Inside a hob spindle, springs pull the tool arbor into its taper. The gripper is the link between the springs' rod and the arbor's pull stud. Lengths run inward from the small end of the arbor's taper, in mm.

- Pull stud: neck 10 across, 45° shoulder from 25.5 to 28, knob 15 across, tip at 35.
- Four steel balls of 7 take the pull behind the knob, their centres at 24.5 when clamped.
- Spindle bore: 25, with a recess 30 across from 13 to 22.5, into which the balls retreat.
- Rod: thread M14 x 1.5, 20 long, its shoulder at 76.6.
- To release, the rod moves 5.5 toward the arbor. The gripper then pushes on the stud's tip and frees the taper.
- Spring pull: 8 kN clamped, 12 kN released. The release cylinder pushes with 17 kN.
- The balls must stay in place with no arbor fitted.
- Up to 4,500 rpm.
- 60 a year.

Hard balls press on this part at every tool change, so it needs a hard skin over a tough core. I use 42CrMo4, turned and drilled, then nitrided, which distorts it little, and ground to 24.92 mm. That leaves 0.08 mm in the spindle's bore.

The front hole is 15.25 mm across and takes the 15 mm knob. Its floor lies 5.5 mm behind the stud's tip, so it meets the stud just as the balls reach the recess. It then pushes with up to 17 - 12 = 5 kN. A web of 12 mm separates this hole from the rod's M14 thread.

Four cross holes of 7.1 mm hold the balls. They are drilled from outside, only 5.2 mm deep plus the drill's point. This breaks into the front hole but leaves two lips, which keep the balls from falling in when the arbor is out.

Across these holes, about 166 mm² carries 8 kN, or 48 MPa. The weakest place is the strip between each hole and the front face, 4 mm high and 4.8 mm thick, on which a ball presses with 2 kN. Taken as a beam of 7.1 mm fixed at both ends, it bends with 2,000 x 7.1 / 8 = 1,775 N mm, or about 140 MPa. Quenched and tempered 42CrMo4 yields at 650 MPa or more, so it holds.

CAD program (CadQuery, mm):

```python
"""Tool gripper. Its four balls close behind the pull stud's knob as the rod draws them into the spindle's bore.

z runs inward along the spindle; the small end of the arbor's taper lies at z = TAPER_END = 193.4.
"""

import cadquery as cq

NOSE = 125
TAPER_40 = (44.45, 68.4)  # steep taper 7:24, size 40: gauge diameter, length
TAPER_END = NOSE + TAPER_40[1]
SPINDLE_BORE = 25
RELEASE_STROKE = 5.5
GRIPPER_END = 270
GRIPPER_THREAD = (14, 1.5, 20)
GRIPPER_BALL = 7
GRIPPER_BALL_Z = TAPER_END + 24.52


def gripper_blank():
    mouth, (d, _, long) = TAPER_END + 17, GRIPPER_THREAD
    return (
        cq.Workplane("XY", origin=(0, 0, mouth))
        .circle((SPINDLE_BORE - 0.08) / 2)
        .extrude(GRIPPER_END - mouth)
        .faces("<Z")
        .workplane()
        .hole(15.25, TAPER_END + 35 + RELEASE_STROKE - mouth)
        .faces(">Z")
        .workplane()
        .hole(d, long + 4)
        .faces("<Z or >Z")
        .edges()
        .chamfer(0.5)
    )


BALL_SEAT = 5.2  # depth of a ball's hole: the drill's point leaves two lips, which keep the ball in when the arbor is out


def ball_drill():
    """The drill with its point, from the outside in along -x."""
    d, start = GRIPPER_BALL + 0.1, SPINDLE_BORE / 2
    end = start - BALL_SEAT
    return (
        cq.Workplane("XZ", origin=(0, 0, GRIPPER_BALL_Z))
        .polyline([(start, 0), (start, d / 2), (end, d / 2), (end - 0.3 * d, 0)])
        .close()
        .revolve(360, (0, 0, 0), (1, 0, 0))
    )


gripper = gripper_blank()
for angle in range(0, 360, 90):
    gripper = gripper.cut(ball_drill().rotate((0, 0, 0), (0, 0, 1), angle))

result = gripper
```
